- Closes the underside of a leg of a CNC router's steel bed between its two feet, so that the leg works as a box beam.
- Sizes run from the leg's middle and the floor. Two 6 mm steel side plates stand 188 mm apart. Between the feet their lower edge is 115 mm up.
- Each foot has a 6 mm inner plate, 765 to 771 mm from the middle, that ends 115 mm up.
- The leg's top plate, also 6 mm, has its upper face at 425 mm. The leg stands on screws 925 mm to each side.
- Load: about 1.4 kN from the loaded table, 410 mm from the middle.
- A suction hose passes below, up to 91 mm above the floor.
- The leg's hollow has no other opening, and is heated with the bed to relieve stress.
- Workshop with fine dust; 300 a year.

The piece has to close a box and stay clear of the hose, so a flat plate is enough. It is laser-cut from 6 mm S235, which welds to the steel around it, and is painted with the bed.

- **188 mm wide:** it fits between the side plates and is welded to both.
- **1,542 mm long:** it covers the tops of both inner plates, out to 771 mm, so the corners of the box can be welded shut.
- **Underside at 115 mm:** it lies level with the side plates' edge and leaves 24 mm above the hose.
- **6 mm thick:** the load bends the leg with 1.4 kN × 515 × 1,335 / 1,850 mm = 520 N m. Over the 304 mm between top plate and arch that is 1.7 kN, or 1.6 MPa across the 1,056 mm² beside the hole. Strength does not decide the thickness; it matches the plates it is welded to.
- **One 12 mm hole in the middle:** it lets hot air out during stress relief. It faces down, so dust does not fall in.

The part in CadQuery (millimetres):

```python
"""Leg arch; z = 0 is its underside, 115 mm above the floor."""

import cadquery as cq

LEG_DEPTH = 200
LEG_PLATE = 6
LEG_ROOM = LEG_DEPTH - 2 * LEG_PLATE
FOOT_X = (765, 970)
VENT = 6

size = (2 * (FOOT_X[0] + LEG_PLATE), LEG_ROOM, LEG_PLATE)
d = 2 * VENT

# A flat plate about the z axis, standing on z = 0.
result = (
    cq.Workplane("XY")
    .box(*size, centered=(True, True, False))
    .faces(">Z")
    .workplane()
    .hole(d)
)
```
